- Drives a shaking incubator's crank by a round belt, at a fifth of the motor's speed. The crank's pulley has a pitch diameter of 240 mm.
- Datum: the motor's mounting face, with the shaft upright. The shaft is 10 mm thick and 28 mm long, with a flat 0.5 mm deep from height 4 up.
- Belt: 5 mm thick, its centre at height 20.
- A 4 mm mounting plate lies on the motor's face. Its screw heads rise to height 7 and come within 30 mm of the axis.
- Up to 0.4 N m and 2,000 rpm, in runs of up to a week. Net belt pull: 0.4 N m / 0.024 m = 17 N.
- Dry cabinet air. It must come off for service.
- Needed: 400 a year.

The ratio fixes the pitch diameter: 240 / 5 = 48 mm.

- **Groove:** its floor is round, with a 2.5 mm radius like the belt's. The rim is 52 mm across and stands 2 mm above the belt's centre, so both flanks guide the belt.
- **Hub:** 24 mm across and 10 mm long, below the rim. The set screw needs it, because a screw hole in the 10 mm rim would open into the groove and wear the belt. The hub also sets the groove at height 20 and ends 1 mm above the mounting plate.
- **Grip:** one M4 set screw on the shaft's flat. At the shaft's surface the torque is 0.4 N m / 0.005 m = 80 N. The hub's 7 mm wall gives the thread ten turns.
- **Making:** turned from 6061-T6 bar, with groove and bore cut in one chucking. An eccentric groove would tug at the belt 33 times a second at 2,000 rpm. Aluminium cuts fast and is strong enough for a round belt's pull.

The model, in CadQuery:

```python
"""Motor pulley. z = 0 is the rim's underside, 15 mm above the motor's mounting face."""

import cadquery as cq

PULLEY_RIM = 2
PINION_W = 10
PINION_PITCH = 48
BELT_D = 5
MOTOR_SHAFT = 10
PINION_HUB = (24, 10)


def sheave(pitch, width):
    """Makes a rim with a groove for the round belt."""
    groove = (
        cq.Workplane("XZ")
        .moveTo(pitch / 2 + BELT_D, width / 2)
        .slot2D(3 * BELT_D, BELT_D)
        .revolve(360, (0, 0, 0), (0, 1, 0))
    )
    return cq.Workplane("XY").circle(pitch / 2 + PULLEY_RIM).extrude(width).cut(groove)


hub = cq.Workplane("XY").circle(PINION_HUB[0] / 2).extrude(-PINION_HUB[1])
screw = (
    cq.Workplane("XZ", origin=(0, 0, -PINION_HUB[1] / 2))
    .circle(4 / 2)
    .extrude(-PINION_HUB[0])
)

pulley = (
    sheave(PINION_PITCH, PINION_W)
    .union(hub)
    .faces(">Z")
    .workplane()
    .hole(MOTOR_SHAFT)
    .cut(screw)
)

result = pulley
```
